- Joins a robot's shoulder force sensor to the drive that lifts the arm sideways. One shape serves both arms; 4 a year.
- Origin where the two shoulder axes cross: x forward, y outward from the body, z up.
- Sensor face at y −73.5: 22 mm pilot, six M5 threads on a 60 circle, two of them at x 0, and a cable through the middle.
- The drive, 85 across, lies along x with its back at x −52: 70 mm spigot 2 long, twelve M3 on a 79 circle, one 3 mm dowel on the same circle at y 19.75, z 34.2, midway between two screws, and a cable through the middle.
- A bearing plate closes the front at x 49. It needs two M4 threads at z ±9 and two 4 mm dowels at z ±20, all at y −68.5.
- An M5 stop screw points at the body from x −47.5, z 0.
- Covers: M3 at y −48, z ±12, on the rear face.
- Peak torque is 100 N m about either axis.

The sensor and the drive stand at right angles, so the part is an angle, milled in one piece from 6061. A screwed corner would need its own dowels.

The foot is 10 mm thick, enough for edge threads and dowels at the front. The upright is 7 mm, which gives the drive's M3 screws two diameters of thread. Its round head follows the drive at 43 mm radius.

Toward the foot the upright is 44 mm wide. If it takes the whole sideways-lift torque, it bends in its own plane: less the two cover threads its modulus is 1,980 mm³, and 100 N m gives 50 MPa. A 10 mm radius fills the inner corner, as an end mill leaves it.

The outline is the same above and below z = 0, so the part turns over for the other arm.

The part in FreeCAD (millimetres):

```python
"""Shoulder fork."""

import math
import FreeCAD as App
import Part
from FreeCAD import Vector

SHOULDER_Y = 225
PITCH = {2: 0.4, 3: 0.5, 4: 0.7, 5: 0.8, 6: 1.0, 8: 1.25}
CORE = {2: 1.6, 3: 2.5, 4: 3.3, 5: 4.2, 6: 5.0, 8: 6.8}
CLEAR = {2: 2.4, 3: 3.4, 4: 4.5, 5: 5.5, 6: 6.6, 8: 9.0}
DEEP = {2: 5, 3: 7, 4: 9, 5: 11, 6: 13, 8: 17}     # thread in a blind hole
LEAD_IN, PLAY, PILOT = 0.4, 0.04, 1.5              # chamfer at a seat; clearance of a spigot; depth of a register
PIN_3 = (3, 8)
PIN_4 = (4, 12)
PIN_PRESS = 0.01
PIN_PLAY = 0.03
REAM = 0.2
X, Y, Z = Vector(1, 0, 0), Vector(0, 1, 0), Vector(0, 0, 1)
MIDDLE = [(0, 0)]


def facing(normal, x=0.0, y=0.0, z=0.0):
    """The plane through a point that looks along normal. Its u runs along x, or along y if it looks along x."""
    across = Y if abs(normal.x) > 0.7 else X
    return App.Placement(Vector(x, y, z), App.Rotation(across, normal.cross(across), normal, "ZXY"))


def plan(z):
    """u = x, v = y; looks up."""
    return facing(Z, z=z)


def side(y):
    """u = x, v = z; looks along -y."""
    return facing(Vector(0, -1, 0), y=y)


def front(x):
    """u = y, v = z; looks along +x."""
    return facing(X, x)


def circle_of(diameter, count, first=0.0):
    return [(diameter / 2 * math.cos(a), diameter / 2 * math.sin(a)) for a in (math.radians(first + 360 * k / count) for k in range(count))]


def mirrored(half):
    """An outline that is symmetric about its u axis, from its corners at v >= 0."""
    return [*half, *((u, -v, *r) for u, v, *r in reversed(half) if v)]


def plate(plane, corners, thick):
    """A plate that rises from plane, with corners (u, v, radius)."""
    points, radii = [Vector(c[0], c[1], 0) for c in corners], [c[2] if len(c) > 2 else 0 for c in corners]
    if sum(a.cross(b).z for a, b in zip(points, points[1:] + points[:1])) < 0:
        points, radii = points[::-1], radii[::-1]
    bends = []
    for k, (point, r) in enumerate(zip(points, radii)):
        come = (point - points[k - 1]).normalize()
        go = (points[(k + 1) % len(points)] - point).normalize()
        turn = math.atan2(come.cross(go).z, come.dot(go))
        inward = Z.cross(come + go).normalize()
        run = r * abs(math.tan(turn / 2))
        crown = point + inward * math.copysign(r / math.cos(turn / 2) - r, turn)
        bends.append([plane.multVec(p) for p in (point - come * run, crown, point + go * run)])
    edges = []
    for (start, crown, end), following in zip(bends, bends[1:] + bends[:1]):
        if (end - start).Length > 1e-6:
            edges.append(Part.Arc(start, crown, end).toShape())
        if (following[0] - end).Length > 1e-6:
            edges.append(Part.LineSegment(end, following[0]).toShape())
    return Part.Face(Part.Wire(edges)).extrude(plane.Rotation.multVec(Vector(0, 0, thick)))


def inside_corner(plane, u, v, du, dv, thick, r=10):
    """The fillet that an end mill leaves in a corner at (u, v), which is open toward (du, dv)."""
    a, b = du * (r + 1), dv * (r + 1)
    return plate(plane, [(u, v, r), (u + a, v), (u + a, v - dv), (u - du, v - dv), (u - du, v + b), (u, v + b)], thick)


def tangent_round(u, v, r, left, right):
    """Corners that run from the point left round a circle to the point right, clockwise."""
    def touch(point, hand):
        du, dv = point[0] - u, point[1] - v
        return math.atan2(dv, du) + hand * math.acos(r / math.hypot(du, dv))
    first = touch(left, -1)
    sweep = (first - touch(right, 1)) % math.tau
    reach = r / math.cos(sweep / 4)
    return [left, *((u + reach * math.cos(first - f * sweep), v + reach * math.sin(first - f * sweep), r) for f in (0.25, 0.75)), right]


def drill(plane, spots, d, depth):
    """Holes into the face that plane lies on."""
    down = plane.Rotation.multVec(Vector(0, 0, -1))
    return [Part.makeCylinder(d / 2, depth, plane.multVec(Vector(u, v, 0)), down) for u, v in spots]


def tap(plane, spots, size, through=None):
    """Threads at their major diameter, through so thick a wall or blind, with the core hole three pitches deeper."""
    holes = drill(plane, spots, size, through or DEEP[size])
    if not through:
        holes += drill(plane, spots, CORE[size], DEEP[size] + 3 * PITCH[size])
    return holes


def seat(plane, d, depth):
    """A bore that locates something, with its lead-in."""
    down = plane.Rotation.multVec(Vector(0, 0, -1))
    lead_in = Part.makeCone(d / 2 + LEAD_IN, d / 2 - 0.1, LEAD_IN + 0.1, plane.Base, down)
    return drill(plane, MIDDLE, d, depth) + [lead_in]


def pin_seat(plane, spots, pin):
    """Blind holes that dowels are pressed into, each with its drill's end beyond the reamer's."""
    d, length = pin
    return drill(plane, spots, d - PIN_PRESS, length / 2) + drill(plane, spots, d - REAM, length / 2 + 1)


# The gear and its cartridge
GEAR_D, GEAR_LENGTH, GEAR_PCD, GEAR_BOLT, GEAR_BOLTS, GEAR_SPIGOT = 85, 37, 79, 3, 12, 70
SPIGOT = 2
CAN = 41
CARTRIDGE_LENGTH = GEAR_LENGTH + CAN
RING_SPOTS = circle_of(GEAR_PCD, GEAR_BOLTS, 180 / GEAR_BOLTS)
# Between a ring's screws: two small ones that make a cartridge one unit. The dowel to the frame lies behind the first.
TIE_SPOTS = circle_of(GEAR_PCD, 2, 360 / GEAR_BOLTS * math.ceil(GEAR_BOLTS / 6))

SENSOR_LENGTH, SENSOR_OUTER, SENSOR_OUTER_BOLT, SENSOR_PILOT = 26, circle_of(60, 6, 30), 5, 22
SPINE_Y = 46
SPINE_FACE = SPINE_Y + PILOT
FOOT_T = 10
SHOULDER_FOOT = SPINE_FACE + CARTRIDGE_LENGTH + SENSOR_LENGTH - SHOULDER_Y
SHOULDER_CHEEK_X, SHOULDER_HALF, SHOULDER_CHEEK_HALF = 49, 22, 26
ROLL_BACK_X = 26 - CARTRIDGE_LENGTH
STOP_DOG, STOP_RADIUS, STOP_BEARING = 5, 47.5, 180
DOG_SPOT = circle_of(2 * STOP_RADIUS, 1, STOP_BEARING)

SHOULDER_CHEEK_SPOTS, SHOULDER_CHEEK_PINS = ([(SHOULDER_FOOT + FOOT_T / 2, z) for z in (-apart, apart)] for apart in (9, 20))
SHOULDER_SEATS = [facing(Vector(-1, 0, 0), ROLL_BACK_X - 7, -48, z) for z in (-12, 12)]


def make_shoulder_fork():
    back, h, foot = ROLL_BACK_X - 7, SHOULDER_HALF, SHOULDER_FOOT
    base = plate(side(foot + FOOT_T), mirrored([(SHOULDER_CHEEK_X, SHOULDER_CHEEK_HALF), (22, 38, 12), (-22, 38, 12), (back + 7, h, 12), (back, h)]), FOOT_T)
    corner = inside_corner(plan(-h), back + 7, foot + FOOT_T, 1, 1, 2 * h)
    head = tangent_round(0, 0, GEAR_D / 2 + 0.5, (-46, h), (-46, -h))
    upright = plate(front(back), [(foot, h), (*head[0], 16), *head[1:3], (*head[3], 16), (foot, -h)], 7)
    fork = base.fuse(upright).fuse(corner).removeSplitter()

    # Where the cartridge stands: its register, threads, dowel and cable
    ring = front(ROLL_BACK_X)
    holes = seat(ring, GEAR_SPIGOT + PLAY, SPIGOT + 0.5)
    holes += tap(ring, RING_SPOTS, GEAR_BOLT, 7)
    holes += drill(ring, TIE_SPOTS[:1], PIN_3[0] + PIN_PLAY, 7)
    holes += drill(ring, MIDDLE, 16, 7)

    holes += seat(side(foot), SENSOR_PILOT + PLAY, FOOT_T)
    holes += drill(facing(Y, y=foot + FOOT_T), SENSOR_OUTER, CLEAR[SENSOR_OUTER_BOLT], FOOT_T)
    holes += tap(front(SHOULDER_CHEEK_X), SHOULDER_CHEEK_SPOTS, 4)
    holes += pin_seat(front(SHOULDER_CHEEK_X), SHOULDER_CHEEK_PINS, PIN_4)
    holes += tap(side(foot), DOG_SPOT, STOP_DOG, 2 * FOOT_T)
    for plane in SHOULDER_SEATS:
        holes += tap(plane, MIDDLE, 3, 7)
    return fork.cut(holes).removeSplitter()


result = make_shoulder_fork()
Part.show(result)
```
